A swinging arm of 8 mm plate is held against its hub by this outer piece. Take the arm's outer face as zero.

- The arm has a 16 mm bore on the pivot axis and four 6.6 mm holes on a 34 mm circle. The hub behind is 50 mm across and has M6 threads there.
- The shaft's end stops 2.5 mm below zero.
- M6 × 20 socket screws, heads 10 mm across and 6 high, do the clamping. Torque goes through other parts.
- Sacks and sleeves brush past, so no screw head may stand out.
- Dusty hall, no paint. 800 a year.

Only clamping is asked, so a plain disc will do: 303 bar, turned to the hub's 50 mm, which backs the arm over the same area on both sides.

The screw heads set the thickness. Counterbores 6.5 mm deep hide the 6 mm heads, and 2.5 mm stays under them, which makes 9 mm. With 8 mm of arm, that leaves 9.5 mm of each screw for the hub's thread.

A spigot 2 mm long and 15.97 mm across centres the cap in the arm's bore and stops 0.5 mm short of the shaft, so the cap always seats on the arm. The outer edge is chamfered for sleeves and sacks. A 12 mm bore runs through the middle. Drilling and counterboring follow on the mill.

The model, in build123d:

```python
"""Hub cap."""

from math import cos, radians, sin
from build123d import *

LEAD_IN = 0.5
CLEARANCE = {4: 4.5, 5: 5.5, 6: 6.6, 8: 9, 10: 11}


def polar(r, angle, about=(0, 0)):
    return (about[0] + r * cos(radians(angle)), about[1] + r * sin(radians(angle)))


def circle_of(d, count, start=0):
    return [polar(d / 2, start + k * 360 / count) for k in range(count)]


SHAFT_END_D = 16
HUB_D = 50
HUB_PCD = 34
HUB_SCREWS = circle_of(HUB_PCD, 4)
CAP_T, CAP_BORE, CAP_SPIGOT, CAP_SEAT, CAP_SINK = 9, 12, 2, 2.5, 11


def section(*points):
    """A half section through the Z axis, from (diameter, z) points."""
    with BuildSketch(Plane.XZ) as sketch:
        Polygon(*[(d / 2, z) for d, z in points], align=None)
    return sketch.sketch


END_FIT = SHAFT_END_D - 0.03

c = LEAD_IN
with BuildPart() as cap:
    revolve(section((CAP_BORE, -CAP_SPIGOT), (END_FIT - 2 * c, -CAP_SPIGOT), (END_FIT, c - CAP_SPIGOT), (END_FIT, 0), (HUB_D, 0), (HUB_D, CAP_T - c),
                    (HUB_D - 2 * c, CAP_T), (CAP_BORE + 2 * c, CAP_T), (CAP_BORE, CAP_T - c)), Axis.Z)
    with Locations(*[(x, y, CAP_T) for x, y in HUB_SCREWS]):
        CounterBoreHole(CLEARANCE[6] / 2, CAP_SINK / 2, CAP_T - CAP_SEAT)

result = cap.part
```
